This part carries a robot tool changer's locking balls and seats the tool. Heights are from the aluminium housing's face.

It lies in a channel 26 wide and 3 deep across the 50 mm housing. With the channel along 90°, M3 countersunk screws at radius 18.25 (118°, 298°) hold it and 3 mm pins at radius 20 (99°, 279°) locate it. A 2.5 mm coding pin stands at radius 15 (314°). Two 7 mm screw heads at radius 18.25 (73°, 253°) must stay reachable.

Six 6.5 mm balls sit at height 6.8, every 60° from 30°. Their outermost points lie at radius 13.85 locked and 12.18 released, when they must not stand out. A 17.9 mm cam slides behind them; they must never fall outward. A 17.96 mm cap fills the bore from 11 to 14.9, held by M2 screws from two sides at 13.

The tool pulls with 500 N; 500 a year.

Balls press on this part and a tool slides over it, so it is 16MnCr5. It is turned from bar, milled to its outline, carburised round the ball holes, ground at its fits and nickel plated.

Boss and plate are one piece. The boss is 24.5 across, which covers the released balls by 0.07 mm, and its 18 mm bore guides the cam. Each ball hole is 6.6 wide and narrows in a 14° cone to a 6.1 mouth. That holds the ball by 0.2 mm above and below. At its two sides the round boss cuts the cone short, where it is still 6.25 wide, so the hold there is 0.12 mm; the ball still can't fall out. The cone's cutter can still pass.

The bridges between the holes are 2.7 wide at the bore. They carry 500 / (6 × 2.7 × 3.25) = 9.5 MPa.

The plate is 3.2 thick and stands 0.2 proud, so the tool seats on steel. From screw to boss the lever is 6 mm: 250 × 6 = 1,500 N mm over 16 mm of width, or 55 MPa. A sloped, rounded rim leads the tool on.

The part in build123d (millimetres):

```python
"""Lock plate."""

from math import cos, radians, sin, tan
from build123d import *

BODY_D = 50
BODY_L = 37
EDGE_BREAK = 0.2
BODY_R = BODY_D / 2
CHANNEL_DEEP = 3
BOLT_R = 18.25
BOLT_A = 73
BOLT_ANGLES = [BOLT_A + 90 * k for k in range(4)]
SCALLOP_W = 7.7
PRESS = 0.02
PLATE_W, PLATE_D, PLATE_TOP = 25.7, 49.6, 0.2
PLATE_CORNER, FINGER_TIP = 2, 1
BOSS_D, BOSS_TOP, BOSS_BORE, BOSS_ROOT = 24.5, 15, 18, 0.5
BOSS_LEAD_W, BOSS_LEAD_H, BOSS_ROUND, BOSS_RIM_ROUND = 1, 1.5, 0.8, 0.3
PLATE_SCREW_R = 18.25
PLATE_SCREW_A = 118
PLATE_SINK = 6.6
PLATE_SCREW_HOLE = 3.4
PIN_R = 20
PIN_A = 99
PIN_SHANK_D = 3
PIN_SINK = 3.4
CODE_R = 15
CODE_A = 314
CODE_D = 2.5
BALL_COUNT = 6
BALL_A = 30
BALL_Z = 6.8
BALL_MOUTH = 6.1
BALL_HOLE, BALL_SEAT_R, BALL_SEAT_ANGLE = 6.6, 11.15, 14  # from this radius out the hole narrows in a cone, which keeps the ball in
BALL_MOUTH_R = BALL_SEAT_R + (BALL_HOLE - BALL_MOUTH) / 2 / tan(radians(BALL_SEAT_ANGLE))
BALL_ANGLES = [BALL_A + k * 360 / BALL_COUNT for k in range(BALL_COUNT)]
SET_SCREW_Z = 13
BELOW, ABOVE = (Align.CENTER, Align.CENTER, Align.MAX), (Align.CENTER, Align.CENTER, Align.MIN)


def polar(r, angle, side=0):
    """The point r out along a direction, and side to the left of it."""
    c, s = cos(radians(angle)), sin(radians(angle))
    return r * c - side * s, r * s + side * c


def outward(r, angle, z, side=0):
    """A plane whose normal points away from the main axis; its y lies along that axis."""
    return Plane((*polar(r, angle, side), z), x_dir=(*polar(1, angle + 90), 0), z_dir=(*polar(1, angle), 0))


def turned(profile):
    """The half section of a turned piece from (radius, z) points; a third number rounds that corner."""
    with BuildSketch() as section:
        Polygon(*[p[:2] for p in profile], align=None)
        for r, z, radius in (p for p in profile if len(p) == 3):
            fillet(section.vertices().sort_by_distance((r, z, 0))[0], radius)
    return Plane.XZ * section.sketch


def radial_slot(r, angle, width):
    """A slot that starts round at r and runs out past the body."""
    with BuildSketch() as slot:
        with Locations(Location(polar(r + 6, angle), angle)):
            SlotCenterToCenter(12, width)
    return slot.sketch


def corners(sketch):
    """The vertices at which an outline kinks."""
    def kinks(vertex):
        here = Vector(vertex)
        ways = [e.tangent_at(t) for e in sketch.edges() for t in (0, 1) if (e.position_at(t) - here).length < 1e-4]
        return len(ways) == 2 and abs(ways[0].dot(ways[1])) < 0.9999
    return sketch.vertices().filter_by(kinks)


def plate_outline():
    with BuildSketch() as outline:
        Circle(PLATE_D / 2)
        Rectangle(PLATE_W, BODY_D, mode=Mode.INTERSECT)
        for angle in BOLT_ANGLES[::2]:
            add(radial_slot(BOLT_R, angle, SCALLOP_W), mode=Mode.SUBTRACT)
        fillet(corners(outline.sketch_local).filter_by(lambda v: v.X * v.Y > 0 and abs(v.X) > SCALLOP_W), FINGER_TIP)
        fillet(corners(outline.sketch_local), PLATE_CORNER)
    return outline.sketch


PLATE_PROFILE = [(BOSS_BORE / 2 + 0.1, BOSS_TOP), (BOSS_D / 2 - BOSS_LEAD_W, BOSS_TOP, BOSS_RIM_ROUND), (BOSS_D / 2, BOSS_TOP - BOSS_LEAD_H, BOSS_ROUND), (BOSS_D / 2, PLATE_TOP, BOSS_ROOT),
                 (BODY_R, PLATE_TOP), (BODY_R, -CHANNEL_DEEP), (BOSS_BORE / 2 + EDGE_BREAK, -CHANNEL_DEEP), (BOSS_BORE / 2, EDGE_BREAK - CHANNEL_DEEP), (BOSS_BORE / 2, BOSS_TOP - 0.1)]
PLATE_SCREWS = [polar(PLATE_SCREW_R, PLATE_SCREW_A + turn) for turn in (0, 180)]
PINS = [polar(PIN_R, PIN_A + turn) for turn in (0, 180)]

with BuildPart() as plate:
    revolve(turned(PLATE_PROFILE), Axis.Z)
    extrude(plate_outline(), BODY_L, both=True, mode=Mode.INTERSECT)
    with Locations(*[(*at, PLATE_TOP) for at in PLATE_SCREWS]):
        CounterSinkHole(PLATE_SCREW_HOLE / 2, PLATE_SINK / 2, counter_sink_angle=90)
    with Locations(*[(*at, PLATE_TOP) for at in PINS]):
        CounterSinkHole(PIN_SHANK_D / 2, PIN_SINK / 2, counter_sink_angle=90)
    with Locations(polar(CODE_R, CODE_A)):
        Hole((CODE_D - PRESS) / 2)
    with Locations(*[outward(BALL_SEAT_R, angle, BALL_Z) for angle in BALL_ANGLES]):
        Cylinder(BALL_HOLE / 2, 4, align=BELOW, mode=Mode.SUBTRACT)
        Cone(BALL_HOLE / 2, BALL_MOUTH / 2, BALL_MOUTH_R - BALL_SEAT_R, align=ABOVE, mode=Mode.SUBTRACT)
        Cylinder(BALL_MOUTH / 2, 2, align=ABOVE, mode=Mode.SUBTRACT)
    with Locations((0, 0, SET_SCREW_Z)):
        Cylinder(1, BODY_D, rotation=(0, 90, 0), mode=Mode.SUBTRACT)

result = plate.part
```
